Plants that wear out the tool face of a 210 kg robot want to change it without opening the wrist, so a separate piece goes between the robot's flange and the tool and offers the tool the same face again: 160 mm outside, 80 mm recess, six M10 on a 125 mm circle and a 10 mm pin hole on that circle, at any angle to the flange. The flange, whose face is the datum, is 160 mm across with an 80 mm recess 8 mm deep, six M10 threads 16 mm deep on a 125 mm circle at 30°, 90° and so on, and a 10 mm dowel at 0° on the same circle that stands out 16 mm. The loads are 1,700 N m of twist at peak and 1,200 N m of bending at rest, and 4,000 are made a year.

Both faces use the same 125 mm circle, so the tool's pattern has to be turned against the flange's. A turn of 30° would put the new pin hole on a flange screw. At 45° everything fits, with 2.6 mm of steel between a counterbore and its neighbour.

The thickness follows from the screws: 9.5 mm under the head, 10 mm of head and 0.5 mm to spare make 20 mm. Six M10 hold 6 × 38 kN × 0.15 × 0.0625 m = 2,140 N m by friction, more than the 1,700 peak.

A 6 mm spigot centres the adapter in the flange's recess. A round hole for the dowel would fix the same distance a second time and might jam. The dowel therefore enters a radial slot, 10.04 × 12 mm, which only sets the angle.

Forged C45 suits the tapped and loaded face. It is turned, slotted, drilled and reamed, then blackened.

The part in build123d (millimetres):

```python
"""Tool adapter."""

import math
from collections import namedtuple
from functools import cache
from itertools import groupby
from build123d import *

STOCK = 4
SLIP = 0.04
BACKLASH = 0.12
PITCH = {3: 0.5, 4: 0.7, 5: 0.8, 6: 1, 8: 1.25, 10: 1.5, 12: 1.75, 16: 2, 20: 2.5}
CLEARANCE = {3: 3.4, 4: 4.5, 5: 5.5, 6: 6.6, 8: 9, 10: 11, 12: 13.5, 16: 17.5, 20: 24}
COUNTERBORE = {5: 9.5, 6: 11, 8: 14, 10: 17.5, 12: 20, 16: 26}
DOWEL_D = 8
DOWEL_PLAY = 2
CENTRE = [(0, 0)]


def polar(radius, angle):
    return radius * math.cos(math.radians(angle)), radius * math.sin(math.radians(angle))


def ring(radius, count, start=0):
    return [polar(radius, start + 360 * k / count) for k in range(count)]


def spun(spots, angle):
    return [polar(math.hypot(x, y), math.degrees(math.atan2(y, x)) + angle) for x, y in spots]


def up(x=0, y=0, z=0):
    return Plane((x, y, z), (1, 0, 0), (0, 0, 1))


def on(plane, x=0, y=0, z=0, turn=0):
    return Plane(plane.location * Pos(x, y, z) * Rot(0, 0, turn))


ADAPTER_T = 20
ADAPTER_TURN = 45
TOOL_D, TOOL_RECESS, TOOL_SPOTS, TOOL_PIN = 160, 80, ring(62.5, 6, 30), [(62.5, 0)]  # ISO 9409-1-125-6-M10


def outline(corners):
    """A face through corners (x, y), or (x, y, radius) where they are rounded."""
    stretches = []
    for before, corner, after in zip(corners[-1:] + corners[:-1], corners, corners[1:] + corners[:1]):
        here = Vector(*corner[:2])
        if len(corner) < 3 or not corner[2]:
            stretches.append([here])
            continue
        a, b = (Vector(*before[:2]) - here).normalized(), (Vector(*after[:2]) - here).normalized()
        half = math.radians(a.get_angle(b)) / 2
        leg, bulge = corner[2] / math.tan(half), corner[2] / math.sin(half) - corner[2]
        stretches.append([here + a * leg, here + (a + b).normalized() * bulge, here + b * leg])
    return closed(stretches)


def wrapped(circles):
    """A face whose edge wraps circles (x, y, radius) anticlockwise, like a belt; a negative radius makes a hollow."""
    normals = [math.degrees(math.atan2(b[1] - a[1], b[0] - a[0]) - math.acos((a[2] - b[2]) / math.dist(a[:2], b[:2])))
               for a, b in zip(circles, circles[1:] + circles[:1])]
    stretches = []
    for (x, y, r), first, last in zip(circles, normals[-1:] + normals[:-1], normals):
        swing = (last - first) % 360 if r > 0 else -((first - last) % 360)
        stretches.append([Vector(x, y) + Vector(*polar(r, first + swing * k / 2)) for k in range(3)])
    return closed(stretches)


def closed(stretches):
    edges = []
    for this, following in zip(stretches, stretches[1:] + stretches[:1]):
        if len(this) == 3:
            edges.append(Edge.make_three_point_arc(*this))
        if (following[0] - this[-1]).length > 1e-6:
            edges.append(Edge.make_line(this[-1], following[0]))
    sketch = Face(Wire(edges))
    return sketch if sketch.normal_at().Z > 0 else closed([s[::-1] for s in stretches[::-1]])


def oblong(x0, y0, x1, y1, radius=0):
    return outline([(x0, y0, radius), (x1, y0, radius), (x1, y1, radius), (x0, y1, radius)])


def centred(width, height, radius=0):
    return oblong(-width / 2, -height / 2, width / 2, height / 2, radius)


def prism(plane, sketch, height, mode=Mode.ADD):
    extrude(sketch.moved(plane.location), height, dir=plane.z_dir, mode=mode)


def lathe(plane, profile, mode=Mode.ADD, spots=CENTRE):
    """A profile (r, z[, corner radius]) revolved about a plane's normal, at each spot."""
    with BuildPart() as feature:
        revolve(outline(profile).moved(Plane.XZ.location), Axis.Z)
    add([feature.part.moved(plane.location * Pos(x, y)) for x, y in spots], mode=mode)


def sleeve(plane, d, z0, z1, bore=0, mode=Mode.ADD, spots=CENTRE):
    lathe(plane, [(bore / 2, z0), (d / 2, z0), (d / 2, z1), (bore / 2, z1)], mode, spots)


Pad = namedtuple("Pad", "name plane width height radius over", defaults=(10, STOCK + 1))
Round = namedtuple("Round", "name plane d depth cored over lead", defaults=(0, 0, 0))  # a lead-in chamfer marks a fit
Spigot = namedtuple("Spigot", "name plane d height out")  # the face is cleared as far as the diameter "out"
BackFace = namedtuple("BackFace", "name plane r0 r1 depth width")  # behind a flange, cut from the side
Groove = namedtuple("Groove", "name plane bore d depth width")  # in a bore, from that depth on
Drill = namedtuple("Drill", "name plane spots d depth over", defaults=(0,))
Sink = namedtuple("Sink", "name plane spots d over")
Ream = namedtuple("Ream", "name plane spots d depth over", defaults=(0,))
Tap = namedtuple("Tap", "name plane spots d depth over pitch pilot", defaults=(0, None, None))
Slot = namedtuple("Slot", "name plane length width depth")
Pocket = namedtuple("Pocket", "name plane spots radius depth")  # its wall wraps a circle at each spot


def pilot_hole(tap):
    """Diameter and depth of the hole that is drilled for a thread."""
    pitch = tap.pitch or PITCH[tap.d]
    return round(tap.d - pitch + 0.01, 1), tap.pilot or tap.depth + 2 * pitch


def machine(cuts):
    for cut in cuts:
        match cut:
            case Pad():
                prism(cut.plane, centred(cut.width, cut.height, cut.radius), cut.over, Mode.SUBTRACT)
            case Slot():
                prism(on(cut.plane, z=-cut.depth), centred(cut.length, cut.width, cut.width / 2), cut.depth + 1, Mode.SUBTRACT)
            case Pocket():
                prism(on(cut.plane, z=-cut.depth), wrapped([(x, y, cut.radius) for x, y in cut.spots]), cut.depth + 1, Mode.SUBTRACT)
            case Round():
                r = cut.d / 2
                mouth = [(r, -cut.lead), (r + cut.lead, 0), (0, 0)] if cut.lead else [(r, cut.over), (0, cut.over)]
                lathe(cut.plane, [(0, -cut.depth), (r, -cut.depth), *mouth], Mode.SUBTRACT)
            case Spigot():
                r, top = cut.d / 2, cut.height
                lathe(cut.plane, [(r, 0), (cut.out / 2, 0), (cut.out / 2, top), (r - 0.5, top), (r, top - 0.5)], Mode.SUBTRACT)
            case BackFace():
                sleeve(cut.plane, 2 * cut.r1 + 2, -cut.depth - cut.width, -cut.depth, 2 * cut.r0, Mode.SUBTRACT)
            case Groove():
                sleeve(cut.plane, cut.d, -cut.depth - cut.width, -cut.depth, mode=Mode.SUBTRACT)
            case Drill() | Ream():
                sleeve(cut.plane, cut.d, -cut.depth, cut.over, mode=Mode.SUBTRACT, spots=cut.spots)
            case Sink():
                sleeve(cut.plane, cut.d, 0, cut.over, mode=Mode.SUBTRACT, spots=cut.spots)
            case Tap():
                d, depth = pilot_hole(cut)
                profile = [(0, -depth), (d / 2, -depth), (d / 2, -cut.depth), (cut.d / 2, -cut.depth), (cut.d / 2, cut.over), (0, cut.over)]
                lathe(cut.plane, profile, Mode.SUBTRACT, cut.spots)


def screw_holes(name, plane, spots, m, depth, sunk):
    """Clearance holes under counterbores; the plane is where the heads bear."""
    return [Sink(f"{name} counterbores", plane, spots, COUNTERBORE[m], sunk), Drill(f"{name} holes", plane, spots, CLEARANCE[m], depth, sunk)]


def dowel_slot(name, face, spot, depth, d=DOWEL_D):
    """It points at the face's spigot, so that the spigot alone centres and the dowel only clocks"""
    return Slot(name, on(face, *spot, turn=math.degrees(math.atan2(spot[1], spot[0]))), d + DOWEL_PLAY, d + SLIP, depth)


Turned = namedtuple("Turned", "outside inside grooves teeth keyways threads cuts undercuts spline", defaults=[()] * 8)


def steps(z, *lands, edge=0.5, bore=False):
    """A stepped profile from z on, each land (diameter, z at its end), with its outer corners chamfered."""
    way, profile = -1 if bore else 1, []
    for k, (d, end) in enumerate(lands):
        first = k == 0 or way * (d - lands[k - 1][0]) > 5 * edge
        last = k == len(lands) - 1 or way * (d - lands[k + 1][0]) > 5 * edge
        c = edge if end - z > 3 * edge else 0
        profile += [(d - 2 * way * c, z), (d, z + c)] if first and c else [(d, z)]
        profile += [(d, end - c), (d - 2 * way * c, end)] if last and c else [(d, end)]
        z = end
    return profile


def bores(z, *lands, edge=0.5):
    return steps(z, *lands, edge=edge, bore=True)


def tip(gear):
    return gear.module * (gear.teeth + 2)


def flank(module, teeth):
    """Radius and half tooth angle of a 20 degree involute: at the root, and at three places up to the tip."""
    pitch_r = module * teeth / 2
    base_r, root_r = pitch_r * math.cos(math.radians(20)), pitch_r - 1.25 * module

    def involute(r):
        angle = math.acos(min(base_r / r, 1))
        return math.tan(angle) - angle

    half = (math.pi * module / 2 - BACKLASH) / (2 * pitch_r) + involute(pitch_r)
    return [(r, math.degrees(half - involute(r))) for r in (root_r, max(root_r, base_r), pitch_r, pitch_r + module)]


@cache
def gear_face(gear):
    """A spur gear's outline, with a tooth on +x."""
    root, *side = flank(*gear)
    stretches = []
    for k in range(gear.teeth):
        at = 360 * k / gear.teeth
        stretches += [[Vector(*polar(root[0], at - root[1]))], [Vector(*polar(r, at - a)) for r, a in side],
                      [Vector(*polar(r, at + a)) for r, a in side[::-1]], [Vector(*polar(root[0], at + root[1]))]]
    return closed(stretches)


def spline_bore(spline):
    """Corners of the bore that slides over a spline."""
    side = [(r + SLIP / 2, a + math.degrees(SLIP / r)) for r, a in flank(*spline)]
    tooth = [(r, -a) for r, a in side] + side[::-1]
    return [polar(r, 360 * k / spline.teeth + a) for k in range(spline.teeth) for r, a in tooth]


def keyway_top(key, bore):
    return bore / 2 + key.height - key.seat + 0.3


ADAPTER = Turned(steps(-6, (TOOL_RECESS - SLIP, 0), (TOOL_D, ADAPTER_T)), bores(-6, (60, ADAPTER_T - 8), (TOOL_RECESS, ADAPTER_T)),
                 cuts=[*screw_holes("flange screw", up(z=9.5), TOOL_SPOTS, 10, 10.5, 10.5),
                       Tap("tool threads", up(z=ADAPTER_T), spun(TOOL_SPOTS, ADAPTER_TURN), 10, ADAPTER_T + 3),
                       dowel_slot("flange dowel slot", up(z=ADAPTER_T), *TOOL_PIN, ADAPTER_T + 0.5, 10),
                       Ream("pin hole", up(z=ADAPTER_T), spun(TOOL_PIN, ADAPTER_TURN), 10, ADAPTER_T + 1)])
spec = ADAPTER

ends = [(0, spec.outside[0][1]), (0, spec.outside[-1][1])]
with BuildPart() as piece:
    lathe(up(), [ends[0], *[(d / 2, z) for d, z in spec.outside], ends[1]])
    for d, z0, z1 in spec.grooves:
        sleeve(up(), 400, z0, z1, d, Mode.SUBTRACT)
    for gear, z0, z1 in spec.teeth:
        sleeve(up(), tip(gear) + 2, z0, z1, mode=Mode.SUBTRACT)
        prism(up(z=z0), gear_face(gear), z1 - z0)
        for (low, start), (high, end) in map(sorted, zip(spec.outside, spec.outside[1:])):
            if low < high and start in (z0, z1) and z0 < end < z1:  # the blank's chamfer stays on the teeth
                lathe(up(), [(low / 2, start), (high - low / 2, start), (high - low / 2, 2 * end - start)], Mode.SUBTRACT)
    for hollow, part in groupby(spec.inside, lambda corner: corner[0] > 0):
        if hollow:
            bore = [(d / 2, z) for d, z in part]
            lathe(up(), [(0, bore[0][1]), *bore, (0, bore[-1][1])], Mode.SUBTRACT)
    for d, z0, z1 in spec.undercuts:
        sleeve(up(), d, z0, z1, mode=Mode.SUBTRACT)
    if spec.spline:
        prism(up(z=ends[0][1]), outline(spline_bore(spec.spline)), ends[1][1] - ends[0][1], Mode.SUBTRACT)
    for key, bore, z0, z1 in spec.keyways:
        prism(up(z=z0), oblong(0, -key.width / 2, keyway_top(key, bore), key.width / 2), z1 - z0, Mode.SUBTRACT)
    machine(spec.cuts)

result = piece.part
```
